Cover for the live power board in a delivery robot, so that a dropped tool cannot short it. Technicians change fuses with the cover on and the plugs in.

Datum: centre of the board's top face, mm. The board is 120 × 84 × 1.6, corner radius 3, and stands 6 above a metal tray. M3 screws on 110 × 74 enter its standoffs. Keep 24 clear above the board.

Openings that the plugs need (x/y: size): 22/33: 18×10; 10.5/−15: 12×7; 53/11: 7×12; 53/−5: 11×14; 38/−34: 18×11; 1/−35: 12×8; −18/−35: 14×8; −54/−8: 8×14; −54/8: 8×12; −41/35: 12×8; −26/35: 14×8; −11/35: 9×8.

Mini blade fuses, long side along x, drawn with a puller: 27/21, 37/12, 37/1, 37/−12, 27/−22.

Supply 25.6 V, 40 A fuse. Indoors, 300 a year.

Next to a 40 A supply the cover must insulate and must not feed a fire, so it is flame-retardant ABS. Seventeen openings in a thin box suit injection moulding. All of them lie in the roof and the walls have 1° of draft, so a plain two-part tool without slides makes it, which is reasonable at 300 a year.

Walls are 2 mm. The box clears the board's edge by 1 mm at the foot. Its skirt reaches 6.5 mm below the board's top face, past the soldered underside, and ends 1.1 mm above the tray.

The four corners step down to the board, where a 2 mm floor takes each M3 screw. The board's own screws therefore hold the hood, and the roof needs no pillars. Each fuse has its own 16 × 7 mm window, large enough for the puller but leaving bars of roof between the fuses.

CAD program (FreeCAD, mm):

```python
"""Power hood. Shuts the power board in, down to its tray."""

import math

import FreeCAD as App
import Part
from FreeCAD import Vector

SIDES = (1, -1)
CLEAR = {3: 3.4, 4: 4.5, 5: 5.5, 6: 6.6, 8: 9}
BOARD = (120, 84)
BOARD_HOLES = (110, 74)
POWER_PORTS = {"battery": (22, 33), "charge": (10.5, -15), "converter": (53, 11), "relay": (53, -5), "trunk": (38, -34), "gauge": (1, -35), "driver": (-18, -35),
               "front sonars": (-54, -8), "amber": (-54, 8), "glow": (-41, 35), "rear sonars": (-26, 35), "release pack": (-11, 35)}  # keyed sockets
POWER_PLUGS = {"battery": (18, 10), "charge": (12, 7), "converter": (7, 12), "relay": (11, 14), "trunk": (18, 11), "gauge": (12, 8), "driver": (14, 8),
               "front sonars": (8, 14), "amber": (8, 12), "glow": (12, 8), "rear sonars": (14, 8), "release pack": (9, 8)}  # their windows in the hood
BUS_X, FUSE_OFFSET, FUSE_WINDOW = 32, 5, (16, 7)  # the bus bar, its mini blade fuses (ISO 8820-3) on either side, and the windows they are pulled through
BRANCH_FUSES = {name: (BUS_X + side * FUSE_OFFSET, y) for name, side, y in (("charge", -1, 21), ("converter", 1, 12), ("relay", 1, 1), ("trunk", 1, -12), ("board", -1, -22))}
HOOD_WALL, HOOD_PLAY, HOOD_ROOM, HOOD_SKIRT, HOOD_NOTCH, HOOD_BLEND, HOOD_DRAFT = 2, 1, 24, 6.5, 4, 1.1, 1  # over the power board


def bores(places, d, depth):
    """Holes that go depth down from each place."""
    return [Part.makeCylinder(d / 2, depth, Vector(x, y, z - depth)) for x, y, z in places]


def grid(size, centre=(0, 0)):
    return [(centre[0] + s * size[0] / 2, centre[1] + k * size[1] / 2) for s in SIDES for k in SIDES]


def drafted_block(size, radius, height, draft):
    """A block on z = 0 with round corners, whose sides lean in by draft degrees."""
    x, y = size[0] / 2 - radius, size[1] / 2 - radius
    top = radius - height * math.tan(math.radians(draft))
    along = Part.Face(Part.makePolygon([
        Vector(-x - radius, -y, 0), Vector(x + radius, -y, 0),
        Vector(x + top, -y, height), Vector(-x - top, -y, height),
        Vector(-x - radius, -y, 0)])).extrude(Vector(0, 2 * y, 0))
    across = Part.Face(Part.makePolygon([
        Vector(-x, -y - radius, 0), Vector(-x, y + radius, 0),
        Vector(-x, y + top, height), Vector(-x, -y - top, height),
        Vector(-x, -y - radius, 0)])).extrude(Vector(2 * x, 0, 0))
    corners = []
    for angle, cx, cy in ((0, x, y), (90, -x, y), (180, -x, -y), (270, x, -y)):
        corner = Part.makeCone(radius, top, height, Vector(0, 0, 0), Vector(0, 0, 1), 90)
        corner.rotate(Vector(0, 0, 0), Vector(0, 0, 1), angle)
        corner.translate(Vector(cx, cy, 0))
        corners.append(corner)
    return along.multiFuse([across] + corners).removeSplitter().Solids[0]


def creases(part, test):
    """The edges that pass the test and at which two faces meet at an angle."""
    def middle(edge):
        return edge.valueAt((edge.FirstParameter + edge.LastParameter) / 2)

    def sharp(edge):
        p = middle(edge)
        a, b = (f.normalAt(*f.Surface.parameter(p)) for f in part.Faces if any(edge.isSame(e) for e in f.Edges))
        return a.cross(b).Length > math.sin(math.radians(5))
    return [e for e in part.Edges if test(middle(e)) and sharp(e)]


def hood_form(t):
    """The room inside the power hood, grown by t. The board's top is on z = 0, and the corners step down to it for the screws."""
    reach = HOOD_NOTCH + HOOD_WALL - t
    notch = drafted_block([2 * (reach + 2 * HOOD_NOTCH)] * 2, reach, 2 * HOOD_ROOM, -HOOD_DRAFT)
    notch = notch.makeFillet(HOOD_BLEND + HOOD_WALL - t, [e for e in notch.Edges if e.CenterOfMass.z < 0.01])
    notches = [notch.translated(Vector(x, y, t)) for x, y in grid([side + 4 * HOOD_NOTCH for side in BOARD_HOLES])]
    form = drafted_block([side + 2 * (HOOD_PLAY + t) for side in BOARD], 3 + t, HOOD_SKIRT + HOOD_ROOM + t, HOOD_DRAFT)
    form = form.translated(Vector(0, 0, -HOOD_SKIRT)).cut(notches).Solids[0]
    return form.makeFillet(HOOD_BLEND + t, creases(form, lambda p: p.z > 1 - HOOD_SKIRT))


def hood_window(size, centre):
    """A window through the hood's top, with round corners."""
    box = Part.makeBox(size[0], size[1], HOOD_WALL, Vector(centre[0] - size[0] / 2, centre[1] - size[1] / 2, HOOD_ROOM))
    return box.makeFillet(1, [e for e in box.Edges if e.BoundBox.ZLength > HOOD_WALL / 2])


hood = hood_form(HOOD_WALL).cut(hood_form(0))
cuts = bores([(x, y, HOOD_WALL) for x, y in grid(BOARD_HOLES)], CLEAR[3], HOOD_WALL)
for name, window in POWER_PLUGS.items():
    cuts.append(hood_window(window, POWER_PORTS[name]))
for place in BRANCH_FUSES.values():
    cuts.append(hood_window(FUSE_WINDOW, place))
hood = hood.cut(cuts)

result = hood
Part.show(result)
```
